Subsea battery, loose on a flat steel tray: keep its foot from sliding, one part at each corner.

- Battery foot: 246 × 403 mm, upright corners of 14 mm radius, lower edge rounded by 13 mm. Soft polyethylene case. Its centre is the datum, with x along the short side.
- Battery mass with oil: up to 45 kg. A sideways knock equal to its weight, 440 N, falls on two corners.
- The battery is lowered in from above by crane.
- Tray: 10 mm stainless plate that can be drilled and tapped. It ends 210 mm from the centre in y.
- Beside two of the corners a rod's nut reaches in to x = 147.8 mm, at y = 171 mm.
- Eight a year, in sea water. One part number for all four corners is preferred.

Each corner has to take 220 N without marking a polyethylene case, so I use acetal, milled from 25 mm plate. It neither corrodes nor cuts the case.

The part wraps the corner with 1 mm of play, on a 15 mm radius. The lower 13 mm of the case are rounded, which leads the battery in as it comes down. The upper 12 mm of the chock do the holding.

The limb along the long side is 22 mm wide and carries both M6 screws, 30 mm apart. It ends at x = 146 mm, just short of the rod's nut. The other limb stops at the tray's edge, so it's only 7.5 mm thick. With 220 N at its tip, 14 mm from where the corner radius begins to thicken it, it sees 3.1 N·m on 234 mm³, or 13 MPa.

The screw holes are plain, with no counterbore. The part can therefore be turned over, and one shape serves left and right corners.

The model, in build123d:

```python
"""Battery chock."""

from functools import cache
from build123d import *

CLEARANCE = {3: 3.4, 4: 4.5, 5: 5.5, 6: 6.6, 8: 9, 10: 11}
CHOCK_X, CHOCK_Y, CHOCK_T, CHOCK_PLAY, CHOCK_SCREW_X, CHOCK_SCREW_YS = (95, 146), (155, 210), 25, 1, 135, (165, 195)  # corner stops
CASE_W = 246
CASE_L = 403
CASE_R = 14
CHOCK_SCREWS = [(CHOCK_SCREW_X, y) for y in CHOCK_SCREW_YS]


@cache
def make_battery_chock():
    """It lies round a corner of the tub, whose round lower edge leads it in."""
    with BuildPart() as chock:
        with BuildSketch():
            with Locations((sum(CHOCK_X) / 2, sum(CHOCK_Y) / 2)):
                RectangleRounded(CHOCK_X[1] - CHOCK_X[0], CHOCK_Y[1] - CHOCK_Y[0], 3)
            RectangleRounded(CASE_W + 2 * CHOCK_PLAY, CASE_L + 2 * CHOCK_PLAY, CASE_R + CHOCK_PLAY, mode=Mode.SUBTRACT)
        extrude(amount=CHOCK_T)
        with Locations(*CHOCK_SCREWS):
            Hole(CLEARANCE[6] / 2)
    return chock.part


result = make_battery_chock()
```
